Two feet carry the welded headstock of a balancing machine on the bed, one on each side. I'd like a single part for both. Take x from the headstock's rear face, y outward from the spindle axis, and heights from the bed's ways.

- **Way:** flat, from y 270 to 380, with an 18 mm T-slot at y 330. M16 bolts with washers 30 across go in at x 110 and 380.
- **Dowel:** 10 mm, at x 310, y 292.
- **Earth screw:** M6, at x 445, y 290, on one side of the machine.
- **Walls welded to it:** side wall's inner face at y 354, back wall's at x 20, front wall's at x 482.
- **Cross bars:** two, 50 wide, join the feet at x 65 and 225. The belts pull the first up with 1430 N at each of two studs, one at y 170 on each side.

The spindle must stay parallel to the ways. Dry workshop; 80 feet a year.

Each foot joins three walls to a T-slotted way and sets the spindle parallel to it. A length of S235 flat bar, 80 x 30 x 462, needs only sawing, drilling and tapping before it is welded in.

- **Sole:** faced after welding, from 30 down to 25 thick and parallel to the spindle's bores, because weld shrinkage would tilt a finished face.
- **Width:** 80 fills the way from y 274 to the side wall. The bolts lie 24 from that wall, so a 30 mm washer still clears it by 9.
- **Thickness:** the belts' pull acts 160 inside the bolt line, and the welded cross bar carries its moment into the foot. On a strip 50 wide that gives at most 1430 x 160 / (50 x 25² / 6) = 44 MPa, where S235 of this thickness yields at 225.
- **Holes:** 17.5 for the bolts leaves room to align the headstock; the 10 mm dowel hole then fixes its place. Drill it only 9 before welding; once the headstock is aligned, drill it 9.8 on into the bed and ream both to 10 H7 together.
- **One part for both sides:** every hole runs square through, so the bar turned over fits the other way. The M6 earth thread is simply left empty on one side.

CAD program (FreeCAD, mm):

```python
"""Headstock foot, as faced.

x runs from the headstock's rear face. y and z start from the bar's middle,
which lies 314 from the spindle axis and 12.5 above the ways.
"""

import FreeCAD as App
import Part
from FreeCAD import Vector

SLOT_Y = 330
FOOT_EARTH_AT = (445, 290)
HEAD_L = 490
HEAD_HALF = 362
HEAD_T, HEAD_BACK_T = 8, 20
HEAD_FOOT_W, HEAD_FOOT_H, HEAD_FOOT_L = 80, 25, HEAD_L - HEAD_BACK_T - HEAD_T
HEAD_BOLT_XS, HEAD_DOWEL_X, HEAD_DOWEL_Y = (110, 380), 310, 292
CLEAR = {3: 3.4, 4: 4.5, 5: 5.5, 6: 6.6, 8: 9, 10: 11, 12: 13.5, 16: 17.5}


def hole(x, y, radius):
    return Part.makeCylinder(radius, HEAD_FOOT_H + 2, Vector(x, y, -HEAD_FOOT_H / 2 - 1))


HEAD_FOOT_Y = HEAD_HALF - HEAD_T - HEAD_FOOT_W / 2

foot = Part.makeBox(HEAD_FOOT_L, HEAD_FOOT_W, HEAD_FOOT_H,
                    Vector(HEAD_BACK_T, -HEAD_FOOT_W / 2, -HEAD_FOOT_H / 2))
holes = [hole(x, SLOT_Y - HEAD_FOOT_Y, CLEAR[16] / 2) for x in HEAD_BOLT_XS]
holes.append(hole(HEAD_DOWEL_X, HEAD_DOWEL_Y - HEAD_FOOT_Y, 5))
holes.append(hole(FOOT_EARTH_AT[0], FOOT_EARTH_AT[1] - HEAD_FOOT_Y, 3))
foot = foot.cut(holes)

result = foot
Part.show(result)
```
